- A ring on a motor shaft that keeps a ball bearing at its distance from the rotor and turns with both.
- Shaft diameter here: 8 mm.
- Rotor end face to bearing face: 3.5 mm. The rotor's steel is magnetised and has a 9 mm bore.
- Bearing: at its face the inner ring is 11.6 mm across. The fixed shield begins at 11.8 mm and must never be touched.
- Axial force through the ring: up to 47 N.
- Speed 1,000 rpm; the motor's case may reach 80 °C.
- One at each end of the rotor, so 400,000 a year, at the lowest cost.

A steel ring would lead the magnet's flux into the bearing, so this one is moulded in glass-filled nylon, which is also cheap at 400,000 a year. The load is small: 47 N on about 40 mm² of rotor face is 1.2 MPa.

The clearance to the shield sets the diameters. The outside is 11.5 mm at the rotor and, with 0.5° of draft, 11.44 mm at the bearing. The bore runs from 8.2 to 8.26 mm. Pushed fully to one side, the bearing end reaches 5.72 + 0.10 = 5.82 mm from the axis, and the shield starts at 5.9 mm.

The loose bore slides over the journal without scraping it. The length is 3.5 mm, and both ends are plain flat faces, with nothing to align at assembly.

The part in OpenSCAD (millimetres):

```openscad
// Spacer.

$fn = 96;

spacer_d = 11.5;
spacer_bore = 8.2;
spacer_l = 3.5;
draft = 0.5;
eps = 0.01;

function slope(angle) = tan(angle);

module spacer() {
    lean = spacer_l * slope(draft);
    over = eps * slope(draft);

    difference() {
        cylinder(h = spacer_l, r1 = spacer_d / 2, r2 = spacer_d / 2 - lean);
        translate([0, 0, -eps])
            cylinder(h = spacer_l + 2 * eps,
                     r1 = spacer_bore / 2 - over,
                     r2 = spacer_bore / 2 + lean + over);
    }
}

spacer();
```
